A light sensor sets the speed of our toy: the user holds a lamp above it. Please design the cover that spans the sensor, shades it from most of the room light, and still lets the lamp through.

It rests on two rows of brick studs, 4.8 × 1.7 at 8 mm pitch. Take the brick tops as height zero, y from the front edge, and x from the middle of the rows. The rows lie at y = 4 and y = 36, with studs at x = ±4 and ±12. Each brick is 7.8 deep.

The sensor's board is 12.5 below zero, with the eye at x = −4, y = 16. The tallest neighbour underneath reaches to 6.9 below. Behind, the space is free up to y = 55.

Users build on top with the same bricks and press with up to 20 N, at worst in mid-span. We need one a year, for indoor use.

Shade with a little light means a plate with holes, and the brick system already has the form: 2 × 6 studs, 47.8 × 15.8 × 3.2. It grips two studs on each brick, and the last row overhangs.

Five 4.9 mm holes run down the middle. One lies at y = 16, 4 mm to the side of the eye, so the lamp's light reaches it at a slant.

The free span is 32.1 − 7.9 = 24.2 mm. A 20 N thumb gives 20 × 24.2 / 4 = 121 N mm. The section through a hole has a 1.2 roof and two walls of 1.54 × 2, about 6.9 mm³ in bending. That makes 18 MPa, which tough resin bears.

The underside is 2 deep, with five tubes that grip between the studs by the same 0.08 as the walls. One piece is printed, studs up, so that supports mark only the hidden side.

The model, in CadQuery:

```python
"""Bridge. It lies along x here, with its middle on the origin: turned a quarter, that middle comes to x = 0, y = 24 of the brief. z = 0 is the brick tops."""

import cadquery as cq

PITCH = 8
PLATE_H = 3.2
PLAY = 0.2  # a brick is this much shorter than its pitches
STUD_D = 4.8
STUD_H = 1.7
STUD_EDGE = 0.3  # lead-in
CLUTCH = 0.08  # interference on a printed stud, which a hand must part again
SEAT_H = 2  # straight room for the studs below
EDGE = 0.15
HOLE_D = 4.9  # lets the lamp's light through
TUBE_D = 7  # hollowed where it grips a stud
LEAD_IN = 0.3


def stud_room(columns, rows):
    """Inside size of a brick whose walls grip the studs."""
    return (columns - 1) * PITCH + STUD_D - CLUTCH, (rows - 1) * PITCH + STUD_D - CLUTCH


studs = 6

tubes = (
    cq.Workplane("XY")
    .rarray(PITCH, PITCH, studs - 1, 1)
    .circle(TUBE_D / 2)
    .extrude(SEAT_H)
    .cut(
        cq.Workplane("XY")
        .rarray(PITCH, PITCH, studs, 2)
        .circle((STUD_D - CLUTCH) / 2)
        .extrude(SEAT_H)
    )
)
room = cq.Workplane("XY").rect(*stud_room(studs, 2)).extrude(SEAT_H).cut(tubes)

plate = (
    cq.Workplane("XY")
    .rect(studs * PITCH - PLAY, 2 * PITCH - PLAY)
    .extrude(PLATE_H)
    .edges("|Z or >Z")
    .fillet(EDGE)
    .cut(room)
)
plate = (
    plate.faces(">Z")
    .workplane(origin=(0, 0, PLATE_H))
    .rarray(PITCH, PITCH, studs - 1, 1)
    .cskHole(HOLE_D, HOLE_D + 2 * LEAD_IN, 90)
)
plate = (
    plate.faces(">Z")
    .workplane(origin=(0, 0, PLATE_H))
    .rarray(PITCH, PITCH, studs, 2)
    .circle(STUD_D / 2)
    .extrude(STUD_H)
    .faces(">Z")
    .edges()
    .chamfer(STUD_EDGE)
)

result = plate
```
